- Keeps a sliding locking bar in its open slot.
- Datum: centre of a notched disc; x along the slot, y across it.
- Slot: 12.06 wide, 10.2 deep, in a flat face of cast iron. The bar is 10 high and moves between x 44 and x 99.
- The disc's rim ends at x 50; a solenoid begins at x 106.
- A plastic cover lies 6.8 mm above the cast face.
- The bar's working load acts sideways, into the slot's walls. Only its own weight, about 40 g, and stray lift reach this part, in any attitude.
- Indoors, a trace of grease.
- 80 needed each year.

Almost no force acts here, so a flat plate will do: 3 mm S235, laser-cut and zinc-plated. It lies on the cast face and leaves the bar 0.2 mm of play in height, enough to slide and too little to tilt.

It covers x 60 to 92, about the middle of the bar's run. That keeps 10 mm from the disc and 14 mm from the solenoid, and the bar is under the plate at both ends of its stroke.

The width of 44 mm comes from the screws. Two M4 at y ±15 leave 7 mm of iron between thread and slot. Button heads stand 2.2 mm high, so plate and heads take 5.2 of the 6.8 mm under the cover.

The plate is the same both ways round and either side up, so it can't be fitted wrongly.

The model, in FreeCAD:

```python
"""Pawl keeper, the plate over the locking bar.

x and y are 0 at the disc's centre, z at the slot's floor. z points into the iron:
the cast face is at z -10.2, and the screws' heads sit at z -13.2.
"""

import FreeCAD as App
import Part
from FreeCAD import Vector

CLEARANCE = 4.5
PAWL_ROOM = 10.2
KEEPER_X, KEEPER, KEEPER_T = 76, (32, 44), 3

corner = Vector(KEEPER_X - KEEPER[0] / 2, -KEEPER[1] / 2, -PAWL_ROOM - KEEPER_T)
keeper = Part.makeBox(KEEPER[0], KEEPER[1], KEEPER_T, corner)
upright = [e for e in keeper.Edges if e.BoundBox.ZLength > KEEPER_T / 2]
keeper = keeper.makeFillet(4, upright)

# Clearance holes
for y in (-15, 15):
    seat = Vector(KEEPER_X, y, -PAWL_ROOM - KEEPER_T - 1)
    keeper = keeper.cut(Part.makeCylinder(CLEARANCE / 2, KEEPER_T + 2, seat))

result = keeper
Part.show(result)
```
